We need a cover for the resolver at the back of a servo motor. Measure from the rear shield's end face, rearward.

The shield is 146 mm square with corner recesses 25.5 mm deep, their inner corners rounded to a radius of 14 mm, and the cover should follow that outline. It offers a centring bore 121 across and 3 deep, and M4 threads 10 deep at (±39.5, ±64.5). Heads of tie screws, 10 across, lie 0.4 below the face at (±64.5, ±39.5). A sponge gasket 2 thick, with holes 7 across at the M4 threads, lies between; it must end up at 1.3 whatever the screws' torque. The turning shaft's tail and its nut, 21 across the corners, reach 8.5 behind the face.

Dust and splashing coolant, knocks from tools, up to 100 °C. The cover must be earthed through its screws, and no screw head may stand out. Yearly need: 2,000.

A shallow tray with many small features, 2,000 times a year, is a job for pressure die casting, here in A380. Nothing needs machining.

The tray is 12.5 mm deep with a 3.5 mm floor and walls of about 4 mm along its flat sides. Its inside starts 10.3 mm behind the shield, which leaves 1.8 mm over the shaft's tail. A ring on the inside enters the 121 mm bore by 2 mm and centres the cover with about 0.3 mm to spare all round.

Round each screw a foot 6.8 mm across stands 1.3 mm proud. It bears on the shield through the gasket and so sets the squeeze. Bosses round the tie screws' heads press the sponge there too. The 9 mm counterbores are 5 mm deep, enough for an M4 cap head on a toothed washer, which bites through to bare metal for the earth.

CAD program (build123d, mm):

```python
"""Rear cover. z counts rearward from its rim, which lies 1.3 behind the shield's end face."""

import math
from build123d import *

FRAME, FLAT, RECESS_R, EDGE_R = 146, 95, 14, 1  # square, flat between the corner recesses, their radius, outer edges
COVER_L = 12.5
DIE_DRAFT = 0.7
CORE_DRAFT = 3
LEAD_IN = 0.5
GASKET_GAP = 1.3
FOOT_D = 6.8
LOBE_FAR = 64.5
LOBE_NEAR = 39.5
TIE_SPOTS = [(i * LOBE_FAR, j * LOBE_NEAR) for i, j in ((1, 1), (-1, -1), (-1, 1), (1, -1))]
COVER_SPOTS = [(y, x) for x, y in TIE_SPOTS]
PILOT_D, PILOT_L = 121, 3  # centres the cover
COVER_FLOOR, COVER_WALL, COVER_SEAT, COVER_COUNTERBORE = 3.5, 4, 7.5, 9
COVER_POCKET_D, COVER_POCKET_W, COVER_BOSS_D, COVER_CUP_D = 137, 64, 18, 10  # a boss presses the gasket round each tie screw's head
M4_CLEAR = 4.5


def turned(points, blend=0, blended=()):
    """A solid of revolution about z through (radius, z) points; the corners listed in blended are rounded."""
    with BuildPart() as solid:
        with BuildSketch(Plane.XZ) as section:
            Polygon(*points, align=None)
            if blend:
                fillet([v for v in section.vertices() if any(math.dist((v.X, v.Y), points[k]) < 1e-4 for k in blended)], blend)
        revolve(axis=Axis.Z)
    return solid.part


def foot(way):
    """A gasket's stop on a face at z = 0, standing up (way 1) or down (-1)."""
    return turned([(0, 0), (FOOT_D / 2, 0), (FOOT_D / 2 - 0.05, way * GASKET_GAP), (0, way * GASKET_GAP)])


def body_outline(inset=0):
    """The square with its four corner recesses."""
    with BuildSketch() as outline:
        Rectangle(FRAME - 2 * inset, FRAME - 2 * inset)
        with GridLocations(FRAME + 20, FRAME + 20, 2, 2):
            side = FRAME + 20 - FLAT + 2 * inset
            RectangleRounded(side, side, RECESS_R + inset, mode=Mode.SUBTRACT)
        fillet([v for v in outline.vertices() if max(abs(v.X), abs(v.Y)) > FRAME / 2 - inset - 0.01], EDGE_R)
    return outline.sketch


depth, lip = COVER_L - COVER_FLOOR, GASKET_GAP + PILOT_L - 1
with BuildPart() as cover:
    with BuildSketch():
        add(body_outline())
    extrude(amount=COVER_L, taper=DIE_DRAFT)
    with BuildSketch():
        Circle(COVER_POCKET_D / 2)
        for turn in (0, 90):
            RectangleRounded(FRAME - 2 * COVER_WALL, COVER_POCKET_W, 3, rotation=turn)
        with Locations(*TIE_SPOTS):
            Circle(COVER_BOSS_D / 2, mode=Mode.SUBTRACT)
            Circle(COVER_CUP_D / 2)
    extrude(amount=depth, taper=CORE_DRAFT, mode=Mode.SUBTRACT)
    r = PILOT_D / 2 - 0.2
    add(turned([(r - 3.5, depth + 1), (r - 3, -lip), (r - 0.6, -lip), (r - 0.1, LEAD_IN - lip), (r + 0.4, depth + 1)]))  # pilot
    fillet(cover.edges().filter_by_position(Axis.Z, depth - 0.01, depth + 0.01), 1)
    with Locations(*COVER_SPOTS):
        add(foot(-1))
        add(turned([(0, -GASKET_GAP), (M4_CLEAR / 2 + 0.15, -GASKET_GAP), (M4_CLEAR / 2 - 0.05, COVER_SEAT), (COVER_COUNTERBORE / 2, COVER_SEAT),
                    (COVER_COUNTERBORE / 2 + 0.25, COVER_L), (0, COVER_L)]), mode=Mode.SUBTRACT)

result = cover.part
```
